The housing is the grip of a dental air motor and clamps its inner pieces together. Heights run forward from its rear edge.

- End cap: external thread M18 × 0.5, at 0.8 to 3.5 mm.
- Inner stack: 16.98 mm across, at 3.5 to 32.4 mm. It must be held down from the front and centred closely, since this aligns the motor's cylinder with its bearings.
- Nose: 12.46 mm across where it comes out, with its shoulder at 33.4 mm, to end flush.
- Control ring: just behind the rear edge, turning 70° each way from off. The user needs a speed scale for both directions.
- Side load: 100 N on the nose, 27 mm ahead of the front end.
- At most 24 mm across, and light.
- Exhaust air inside at low pressure; steam at 135 °C outside and in.
- It must unscrew for service. 5,000 a year.

This is the largest piece, so its material decides much of the weight: aluminium 6061-T6, turned, blasted and anodised.

It is 20 mm across. The 17 mm bore is held to H7 after anodising, because it centres the stack. A front lip, 1 mm thick with a 12.5 mm opening, presses the stack back as the housing is screwed down.

The rear thread is 3.3 mm long, followed by a relief 18.2 mm across, so the thread tool can run out. That relief is the thinnest ring, 0.9 mm: 100 N × 57.1 mm / 247 mm³ = 23 MPa. The speed scale's lines run into it and leave 0.78 mm under them. Even a whole ring that thin would see 100 N × 57.1 mm / 212 mm³ = 27 MPa, about a tenth of the alloy's yield strength.

Two wedges, centred 45° either side of off and widening away from it, show speed in each direction. They are engraved 0.12 mm deep after assembly, because the thread doesn't fix the angle at which the housing tightens.

The model, in CadQuery:

```python
"""Housing."""

import math

import cadquery as cq

HOUSING_Z = 35.6
SHOULDER_Z = 69
EDGE = 0.2
HOUSING_D = 20
HOUSING_ROUND = 0.3
STACK_D, LIP_D, LIP_T = 17, 12.5, 1                             # housing's bore and lip
SLEEVE_D = 18
NUT_L, NUT_RELIEF_D, NUT_RELIEF_W = 4.1, 18.2, 0.8              # its thread in the housing
WEDGE_ANGLE, WEDGE_Z, WEDGE_L, WEDGE_H, WEDGE_TICK, MARK_W, MARK_DEPTH = 45, 2.1, 5.4, 1.7, 0.9, 0.25, 0.12
HOUSING_L = SHOULDER_Z - HOUSING_Z


def solid(outline):
    """Revolves an outline of (diameter, z) that is closed along the axis."""
    points = [(0, outline[0][1]), *[(d / 2, z) for d, z in outline], (0, outline[-1][1])]
    return cq.Workplane("XZ").polyline(points).close().revolve(360, (0, 0), (0, 1))


HOUSING_BORE = [(STACK_D + 0.4, NUT_L), (STACK_D, NUT_L + EDGE), (STACK_D, HOUSING_L - LIP_T),
                (LIP_D, HOUSING_L - LIP_T), (LIP_D, HOUSING_L)]


def wedge_lines(side):
    """The speed scale on one side of neutral, in (across, z)."""
    tip, heel, top = (-side * WEDGE_L / 2, WEDGE_Z), (side * WEDGE_L / 2, WEDGE_Z), (side * WEDGE_L / 2, WEDGE_Z + WEDGE_H)
    tick = (side * WEDGE_TICK, WEDGE_Z), (side * WEDGE_TICK, WEDGE_Z + WEDGE_H * (0.5 + WEDGE_TICK / WEDGE_L))
    return [(tip, heel), (heel, top), (top, tip), tick]


def wedge_marks(side):
    """The engraving of the speed scale on one side of neutral."""
    sketch = cq.Sketch()
    for (ax, az), (bx, bz) in wedge_lines(side):
        length = math.hypot(bx - ax, bz - az)
        angle = math.degrees(math.atan2(bz - az, bx - ax))
        sketch = sketch.push([((ax + bx) / 2, (az + bz) / 2)]).slot(length, MARK_W, angle)
    turn = math.radians(side * WEDGE_ANGLE)
    plane = cq.Plane(origin=(0, 0, 0), xDir=(math.cos(turn), math.sin(turn), 0),
                     normal=(math.sin(turn), -math.cos(turn), 0))
    core = cq.Workplane("XY").circle(HOUSING_D / 2 - MARK_DEPTH).extrude(HOUSING_L)
    return cq.Workplane(plane).placeSketch(sketch.clean()).extrude(HOUSING_D).cut(core)


housing = (
    cq.Workplane("XZ")
    .lineTo(HOUSING_D / 2 - 0.1, 0)
    .lineTo(HOUSING_D / 2, 0.1)
    .lineTo(HOUSING_D / 2, HOUSING_L - HOUSING_ROUND)
    .tangentArcPoint((HOUSING_D / 2 - HOUSING_ROUND, HOUSING_L), relative=False)
    .lineTo(0, HOUSING_L)
    .close()
    .revolve(360, (0, 0), (0, 1))
)
housing = housing.cut(solid([(SLEEVE_D, 0), (SLEEVE_D, NUT_L - NUT_RELIEF_W), (NUT_RELIEF_D, NUT_L - NUT_RELIEF_W),
                             (NUT_RELIEF_D, NUT_L), *HOUSING_BORE]))
for side in 1, -1:
    housing = housing.cut(wedge_marks(side))

result = housing
```
